Every cell of an air-cooled hydrogen fuel cell needs one seal, 6,400 a year in all. From the cell's centre, a 0.1 mm metal plate of 120 x 186 mm lies below. On it sits a 111 x 144 x 0.8 mm anode sheet, then a membrane with a frame of 120 x 156 x 0.3 mm, then a 2 mm air fin. The next plate follows, 3.1 mm above the first.

Hydrogen at 0.5 bar rises through 20 x 6 mm ports at ±84 mm on the long axis. It must reach the anode, about 10 ml/s per cell at atmospheric pressure, and must not reach the air side. Four clamping rods in 6 mm sleeves pass at (±46, ±86) mm. The stack is clamped while the seal is in place.

Two seals of different height are needed: 0.8 mm round the anode and 3.1 mm round the ports, from plate to plate. One silicone moulding does both, and 6,400 a year pays for a simple two-part press mould.

The anode bead is 3 mm wide and 0.95 mm high, so it is squeezed by 0.15 mm. The port collars have 2.8 mm walls and stand 3.5 mm high, squeezed by 0.4 mm. They end 0.2 mm short of the membrane's frame.

Three tunnels, 1.5 mm wide and 0.4 mm high, run under each collar and the bead to let hydrogen in and out. At 0.5 bar the flow is 6.8 ml/s through 1.8 mm², about 4 m/s. They are low enough to leave 0.55 mm of bead above them.

Ears with 6.2 mm holes surround the rod sleeves, which go in after stacking. Until then, guide pins through the same holes can place the soft frame.

The model, in build123d:

```python
"""Cell gasket. Drawn unsqueezed. Its bead seals the anode between plate and membrane; its collars seal the ports from plate to plate, and feed the anode through tunnels."""

from build123d import *

PLATE, MEA, ANODE, FIN_H = (120, 186, 0.1), (120, 156, 0.3), (111, 144, 0.8), 2  # a cell: plate, anode paper with the gasket round it, membrane, cathode fin
CELL_PITCH = PLATE[2] + ANODE[2] + MEA[2] + FIN_H
BEAD, BEAD_W, BEAD_SQUEEZE, COLLAR_W, COLLAR_SQUEEZE, TUNNEL = (118, 155), 3, 0.15, 2.8, 0.4, (1.5, 0.4)
PORT_Y, PORT = 84, (20, 6)
RODS = [(x, y) for x in (-46, 46) for y in (-86, 86)]
ROD_SLEEVE_D = 6
ROD_EAR_D = 10
Z = Vector(0, 0, 1)
CUT = Mode.SUBTRACT
UPRIGHT = (Align.CENTER, Align.CENTER, Align.MIN)


def rounds(d, starts, way, length, mode=Mode.ADD):
    """Cylinders that run from each start along the way."""
    with Locations(*[Plane(start, z_dir=way).location for start in starts]):
        Cylinder(d / 2, length, align=UPRIGHT, mode=mode)


def holes(d, starts, way, depth):
    rounds(d, starts, way, depth, CUT)


def slots(plane, centres, length, width, rotation=0):
    with BuildSketch(plane) as sketch:
        with Locations(*centres):
            SlotOverall(length, width, rotation=rotation)
    return sketch.sketch


PORTS = [(0, PORT_Y), (0, -PORT_Y)]
ROD_HOLE_D = ROD_SLEEVE_D + 0.2

bead_h, gap = ANODE[2] + BEAD_SQUEEZE, CELL_PITCH - PLATE[2]
with BuildPart() as gasket:
    with BuildSketch():
        RectangleRounded(*BEAD, BEAD_W + 0.5)
        with Locations(*[(x, y / 2) for x, y in RODS]):
            Rectangle(BEAD_W, abs(RODS[0][1]))
        Rectangle(PORT[0] - PORT[1], 2 * PORT_Y)
        RectangleRounded(BEAD[0] - 2 * BEAD_W, BEAD[1] - 2 * BEAD_W, 0.5, mode=CUT)
    extrude(amount=bead_h)
    extrude(slots(Plane.XY, PORTS, PORT[0] + 2 * COLLAR_W, PORT[1] + 2 * COLLAR_W), gap + COLLAR_SQUEEZE)
    rounds(ROD_EAR_D, RODS, Z, gap)
    holes(ROD_HOLE_D, RODS, Z, gap)
    extrude(slots(Plane.XY, PORTS, *PORT), gap + COLLAR_SQUEEZE, mode=CUT)
    with GridLocations(3 * TUNNEL[0], 0, 3, 1):
        Box(TUNNEL[0], 2 * PORT_Y, TUNNEL[1], align=UPRIGHT, mode=CUT)

result = gasket.part
```
